A screwed cover on the side of the camera turret gives access to the tilt servo and some plugs. It needs a seal that survives being opened now and then.

The cover's seat is flat: a half circle of 23 radius on top, then straight sides 46 apart down to a bottom edge 71 below the circle's centre, with corners of 4. From that centre, the six M2 screws are at ±12 and 14 up, ±18.5 and 27 down, and ±18.5 and 66.5 down. Each stands in a collar, 5 in diameter and 1 high, which holds the cover 1 off the seat.

The land is 5 wide from the edge in, with round pads of 9 at the screws. Everything inside that must stay open, as the servo goes in through it. Seat and cover are painted, printed nylon. Rain, spray and short dips; 100 a year.

M2 screws in printed nylon can't press hard, so the seal must be soft: closed-cell silicone foam, which also springs back when the cover has been off.

The gap is set at 1 mm by the collars. Foam 1.5 mm thick is squeezed by a third there, enough to follow the slight waves of painted nylon.

The outline stays 0.3 mm inside the seat's edge, so that the foam drops in without curling up at the wall. That leaves a band 4.7 mm wide on the 5 mm land. At each screw it swells to the 9 mm pad with a 5 mm hole, which fits the collar and keeps the gasket in place while the cover is put on. The foam passes 2 mm wide on the inner side of every collar, so water that creeps in along a screw is still outside the seal.

The middle is left fully open for the servo. One cut from sheet makes the whole ring, with no joint.

CAD program (build123d, mm):

```python
"""Cheek gasket. It lies on the seat at z = 0; y points up the turret, and the origin is 87 below the half circle's centre."""

from build123d import *

TILT_H = 87
LAND_W = 5
LAND_PAD = 9
LAND_COLLAR = 5
CHEEK_COVER_R = 23
CHEEK_COVER_LOW = 16
CHEEK_COVER_SCREWS = [(s * y, z) for y, z in ((18.5, 20.5), (18.5, 60), (12, 101)) for s in (-1, 1)]
POD_GASKET_T = 1.5
DOWN = (Align.CENTER, Align.CENTER, Align.MAX)


def bores(places, d, depth, lead=0):
    """Flat-bottomed holes down from each place, with a lead-in."""
    with Locations(*places):
        Cylinder(d / 2, depth, align=DOWN, mode=Mode.SUBTRACT)
        if lead:
            Cone(d / 2, d / 2 + lead, lead, align=DOWN, mode=Mode.SUBTRACT)


def cheek_cover_outline(inset=0):
    with BuildSketch() as outline:
        with Locations((0, TILT_H)):
            Circle(CHEEK_COVER_R - inset)
            Rectangle(2 * (CHEEK_COVER_R - inset), TILT_H - CHEEK_COVER_LOW - inset, align=(Align.CENTER, Align.MAX))
        fillet(outline.vertices().group_by(Axis.Y)[0], max(4 - inset, 1))
    return outline.sketch


def opening(outline, screws):
    """What the sealing land and the pads round its screws leave open."""
    with BuildSketch() as free:
        add(outline(LAND_W))
        with Locations(*screws):
            Circle(LAND_PAD / 2, mode=Mode.SUBTRACT)
    return free.sketch


outline = cheek_cover_outline
screws = CHEEK_COVER_SCREWS

with BuildPart() as gasket:
    extrude(outline(0.3), POD_GASKET_T)
    extrude(opening(outline, screws), POD_GASKET_T, mode=Mode.SUBTRACT)
    bores([(x, y, POD_GASKET_T) for x, y in screws], LAND_COLLAR, POD_GASKET_T)

result = gasket.part
```
